A stacker measures its lift height with an upright scale that rides beside the ram's crosshead. The scale stands out beyond the end of the crosshead's axle, and needs a distance piece to carry it there.

- The crosshead's axle ends in a flat face 25 mm across, with a central M6 thread 16 mm deep.
- The scale's near face is 64 mm from that axle end. A bought spacer, 12 mm across and 20 mm long, lies against the scale.
- One M6 × 100 screw passes through the 22 mm scale and the spacer, and must hold the whole stack.
- The scale weighs 0.5 kg and moves 450 mm up and down with the ram.
- A wall stands 63 mm behind the axle's middle, and the carriage passes 63 mm ahead.
- 40 a year, dry indoor use.

The gap left for this piece is 64 - 20 = 44 mm, and the long screw already runs through the middle. So it is a plain thick sleeve, 44 mm long, clamped between axle and spacer, with no thread or fastening of its own.

The bore is 6.6 mm, clearance for M6. With 22 + 20 + 44 = 86 mm in the stack, the 100 mm screw enters the axle by 14 mm of its 16.

The outside is 30 mm, so the sleeve covers the whole 25 mm axle end and the joint there bears on its full face.

The load is only about 5 N, so S235 bright bar will do. It is drilled from both ends, so that a long thin drill does not wander, and its outer edges are chamfered. Blackening is enough indoors.

CAD program (FreeCAD, mm):

```python
"""Scale arm."""

import FreeCAD as App
import Part
from FreeCAD import Vector

CLEARANCE = {3: 3.4, 4: 4.5, 5: 5.5, 6: 6.6, 8: 9, 10: 11, 12: 13}
LEAD_IN = 0.5
CROSSHEAD_END = 83
SCALE = 22
SCALE_Y = -158
SCALE_ARM_D = 30
SCALE_SPACER = (12, 6.4, 20)  # outside, bore, length
SCALE_ARM_L = -SCALE_Y - SCALE / 2 - SCALE_SPACER[2] - CROSSHEAD_END


def ring(outside, inside, length):
    body = Part.makeCylinder(outside / 2, length)
    bore = Part.makeCylinder(inside / 2, length + 2, Vector(0, 0, -1))
    return body.cut(bore)


arm = ring(SCALE_ARM_D, CLEARANCE[6], SCALE_ARM_L)
rims = [
    e for e in arm.Edges
    if isinstance(e.Curve, Part.Circle) and abs(e.Curve.Radius - SCALE_ARM_D / 2) < 1e-6
]
arm = arm.makeChamfer(LEAD_IN, rims)

result = arm
Part.show(result)
```
